Each end of a transformer coil needs an insulating plate that spreads the clamping force and lets oil through. Datum: the coil's centre, y toward the rear.
- The coil is an oblong ring: outside 264 × 356 (x by y) with corner radius 117, inside 135 × 211 with radius 44.5.
- Its upright oil ducts are split into 16 bays. Their middles lie at y 0 and ±40.7 on each long side, at 18° and 54° round each corner, and one each at front and rear.
- Blocks, 40 mm square, press at x ±74, y ±126, with 1.7 kN each.
- Copper bars, 40 wide, rise at the front on x 0.
- 10 kV leads rise at the rear within x ±49, from y 141 outward.
- The yoke is 11 mm from the coil.
- Oil at 105 °C; drying at 120 °C.
- One design for both ends; 3,600 a year.

The plate lies against live windings in hot oil, so it is laminated pressboard: it insulates, soaks up oil and takes pressure on its face. It is routed, since outline, openings and grooves can be cut on one machine.

Its outline repeats the coil's ring, so every layer is held. It is 10 mm thick, which leaves 1 mm to the yoke.

A solid plate would close the ducts. Fifteen grooves, 20 mm wide and 4 mm deep, cross the coil face, one over each bay. The sixteenth bay, at the front, opens into the gap for the bars. Over the grooves 6 mm of board remain under the blocks, which press with only 1,700 / 1,600 = 1.1 MPa.

The front gap is 50 mm wide, 5 mm clear of the bars on each side. The rear notch is 104 mm wide and starts at y 138. It clears the leads by 3 mm and stops 2 mm short of the blocks.

Everything is symmetrical left to right, so the plate can be turned over for the other end.

The part in FreeCAD (millimetres):

```python
"""Press plate. Bears on the coil with z = 0, where a groove lets the oil into every duct; open for the LV bars, notched for the HV leads."""

import FreeCAD as App
import Part
from FreeCAD import Vector

CORE_STEPS = ((130, 122), (125, 150), (115, 170), (100, 186), (80, 198), (60, 204))
LIMB_PITCH = 276
COIL_FLAT = CORE_STEPS[0][1]
TUBE_FLAT = 46
END_FLAT = 30
CORE_TUBE_R = 44.5
COIL_R = 117
SIDE_DUCTS = 3
SIDE_DUCT_PITCH = COIL_FLAT / SIDE_DUCTS
PRESS_T, PRESS_GROOVE_W, PRESS_GROOVE_H, PRESS_GROOVE_ANGLES = 10, 20, 4, (18, 54)
PRESS_GAP, PRESS_NOTCH_W, PRESS_NOTCH_Y = 50, 104, 138
SIDES = (-1, 1)
Z = Vector(0, 0, 1)


def rounded_box(width, length, height, r, y):
    """Centred on x = 0, with its low side at y and its upright edges rounded."""
    box = Part.makeBox(width, length, height, Vector(-width / 2, y, 0))
    return box.makeFillet(r, [e for e in box.Edges if e.BoundBox.ZLength > height / 2])


def coil_ring(inner_r, outer_r, height, inner_flat=END_FLAT, outer_flat=END_FLAT):
    outer = rounded_box(outer_flat + 2 * outer_r, COIL_FLAT + 2 * outer_r, height, outer_r, -COIL_FLAT / 2 - outer_r)
    inner = rounded_box(inner_flat + 2 * inner_r, COIL_FLAT + 2 * inner_r, height, inner_r, -COIL_FLAT / 2 - inner_r)
    return outer.cut(inner)


def coil_rays(corner_angles, side_ys):
    """Places on the rectangle of a coil's centres, with x pointing outward through its corners and its sides."""
    half = [(y, 0) for y in side_ys] + [(s * COIL_FLAT / 2, s * a) for s in SIDES for a in corner_angles]
    return [
        App.Placement(Vector(), App.Rotation(Z, side)) * App.Placement(Vector(END_FLAT / 2, y, 0), App.Rotation(Z, a))
        for side in (0, 180)
        for y, a in half
    ]


def groove_rays():
    """One over the middle of each bay of the oil ducts, but for the front, where the press plate is open."""
    side_ys = [(k + 0.5) * SIDE_DUCT_PITCH - COIL_FLAT / 2 for k in range(SIDE_DUCTS)]
    back = App.Placement(Vector(0, COIL_FLAT / 2, 0), App.Rotation(Z, 90))
    return [*coil_rays(PRESS_GROOVE_ANGLES, side_ys), back]


plate = coil_ring(CORE_TUBE_R, COIL_R, PRESS_T, TUBE_FLAT)

gap = Part.makeBox(PRESS_GAP, LIMB_PITCH, PRESS_T, Vector(-PRESS_GAP / 2, -LIMB_PITCH, 0))
notch = rounded_box(PRESS_NOTCH_W, COIL_R, PRESS_T, 6, PRESS_NOTCH_Y)
plate = plate.cut(gap).cut(notch)

groove = Part.makeBox(2 * COIL_R, PRESS_GROOVE_W, PRESS_GROOVE_H, Vector(0, -PRESS_GROOVE_W / 2, 0))
for ray in groove_rays():
    plate = plate.cut(groove.transformed(ray.toMatrix()))

result = plate.removeSplitter()
Part.show(result)
```
